The coupling of an actuator sits in a closed housing. A fitter must be able to see its two clamp screws, and reach them after taking this cover off.

- Datum: the middle of a recess in the housing's top, 40.6 x 30.6 mm and 2 mm deep, with 2 mm corner radii.
- Under it is an opening of 34 x 19 mm.
- Two M2 threads in the recess floor, at (-15.5, 12) and (15.5, -12), the first figure along the length.
- A round notch of 2 mm radius, centred at (20, 0) and as deep as the recess, breaks its end wall, so that a small blade can lift the cover out.
- The cover must not stand above the housing. Screw heads may.
- It keeps out a 1 mm wire. There is no load beyond handling.
- Indoor use; 600 a year.

The fitter has to see the clamp screws with the cover on, so the cover is clear: cast acrylic sheet, 2 mm thick, which at that size lies flush in the recess. A metal cover would hide them.

Cast sheet sold as 2 mm may be up to 0.6 mm thicker, and the pane would then stand above the housing by as much. The sheet must therefore measure 2.0 mm at most before it is cut. A year's 600 panes take less than 1 m², so there is little to measure.

The pane measures 40 x 30 mm, 0.3 mm smaller than the recess on each side, and its corners follow the 2 mm radius. It overlaps the opening by 3 mm at the ends and 5.5 mm at the sides, so the gap round its edge leads only to the recess floor.

Two 2.4 mm holes on a diagonal take the M2 screws, with room for the tolerance of both patterns. They keep 1.8 mm of acrylic to the nearest edge.

The outline and both holes are one flat laser cut, with no tool to pay for.

CAD program (build123d, mm):

```python
"""Window."""

from build123d import *

CLEARANCE = {2: 2.4, 2.5: 2.9, 3: 3.4, 4: 4.5}
PANE_L = 40
PANE_W = 30
PANE_T = 2
PANE_R = 2
PANE_M = 2
PANE_SCREWS = ((-15.5, 12), (15.5, -12))  # along the axis and across, from the pane's middle

with BuildPart() as window:
    with BuildSketch():
        RectangleRounded(PANE_L, PANE_W, PANE_R)
        with Locations(*PANE_SCREWS):
            Circle(CLEARANCE[PANE_M] / 2, mode=Mode.SUBTRACT)
    extrude(amount=PANE_T)

result = window.part
```
